Foot of a hand-pressed sauce pump: it holds the inlet valve and sends sauce out sideways. Heights are from the underside of the ball guard, on the pump's axis.

- Cylinder above: 31 mm outside, 28.6 mm bore, ending at +3 mm.
- Suction tube below: 16 mm outside, 14 mm bore, starting at -42 mm.
- Side tube: 12 mm outside, 10.4 mm bore, horizontal at -17 mm, ending 10 mm from the axis.
- Ball guard: 27.5 mm disc to be supported at 0. A spring of 24 mm mean diameter presses it down with up to 35 N. Its flow holes lie within an 18.5 mm circle; its 7 mm post reaches -18.3 mm and stops the ball, which nests 0.25 mm deep in a 3.5 mm bore in the post's end.
- Loose 12.7 mm ball, to lift 3 to 6 mm.
- Pressure 2 bar; the side tube also pulls down with 77 N, 54 mm from the axis.
- All joints permanent, leak-tight and free of crevices.
- 3,000 a year, for acidic food.

Three tubes and a valve meet here, so the body is turned from 304 bar, with seat and chamber cut in one chucking to keep them concentric. Its two ends repeat the sections of cylinder and suction tube, for butt welds fused right through.

A ledge from 28.6 down to 22 mm diameter lies directly under the spring's coil, so the guard is squeezed rather than bent. The chamber is 18 mm across, which leaves 128 mm² round the ball against 85 mm² in the side tube.

The 60° seat meets the ball on an 11 mm circle, just outside the 10.4 mm throat. From there the ball rises 4.5 mm to the post. The port's lower edge is then 2.2 mm above the ball's middle.

The side tube stands on a milled flat. A socket 0.5 mm deep centres it, and is shallow enough for the weld to melt away.

CAD program (FreeCAD, mm):

```python
"""Inlet body."""

from math import radians, tan

import FreeCAD as App
import Part
from FreeCAD import Vector

BORE = 28.6
CYLINDER_D = 31
SEAT_ANGLE = 30
INLET_D, INLET_H, INLET_LIP, INLET_FLANGE_H, INLET_CONE = 25, 42, 3, 1.5, 3.5
CHAMBER_D, CHAMBER_H, FUNNEL_D, THROAT_H = 18, 26, 22, 2
PORT_DROP, PORT_FLAT = 17, 10.5  # the port lies above the lifted ball's middle
DIP_D = 16
DIP_WALL = 1
TUBE_D, TUBE_WALL = 12, 0.8
PASSAGE = TUBE_D - 2 * TUBE_WALL  # the side tube's bore; port and throat are as wide
SOCKET_D, SOCKET_H = TUBE_D + 0.1, 0.5  # centres and stops a tube's end; so shallow that the weld melts it away


def taper(d):
    """Height of a valve seat's cone from its apex to diameter d."""
    return d / 2 / tan(radians(SEAT_ANGLE))


INLET_SEAT = CHAMBER_H + taper(CHAMBER_D - PASSAGE)

# The ledge for the guard, and the inlet seat; its ends have the sections of cylinder and dip tube, for butt welds
waist, throat = -INLET_FLANGE_H - INLET_CONE, -INLET_SEAT - THROAT_H
profile = [
    (BORE / 2, INLET_LIP), (BORE / 2, 0), (FUNNEL_D / 2, 0), (CHAMBER_D / 2, -INLET_CONE), (CHAMBER_D / 2, -CHAMBER_H),
    (PASSAGE / 2, -INLET_SEAT), (PASSAGE / 2, throat), (DIP_D / 2 - DIP_WALL, -INLET_H), (DIP_D / 2, -INLET_H), (DIP_D / 2, throat),
    (INLET_D / 2, -CHAMBER_H), (INLET_D / 2, waist), (CYLINDER_D / 2, -INLET_FLANGE_H), (CYLINDER_D / 2, INLET_LIP),
]
points = [Vector(r, 0, z) for r, z in profile]
body = Part.Face(Part.makePolygon(points + points[:1])).revolve(Vector(0, 0, 0), Vector(0, 0, 1), 360)

# the flat on which the side tube stands
flat = Part.makeBox(INLET_D, INLET_D, INLET_H, Vector(-INLET_D / 2, -PORT_FLAT - INLET_D, waist - INLET_H))

port_start = Vector(0, -PORT_FLAT, -PORT_DROP)
port = Part.makeCylinder(PASSAGE / 2, PORT_FLAT, port_start, Vector(0, 1, 0))
socket = Part.makeCylinder(SOCKET_D / 2, SOCKET_H, port_start, Vector(0, 1, 0))

result = body.cut(flat).cut(port.fuse(socket)).removeSplitter()
Part.show(result)
```
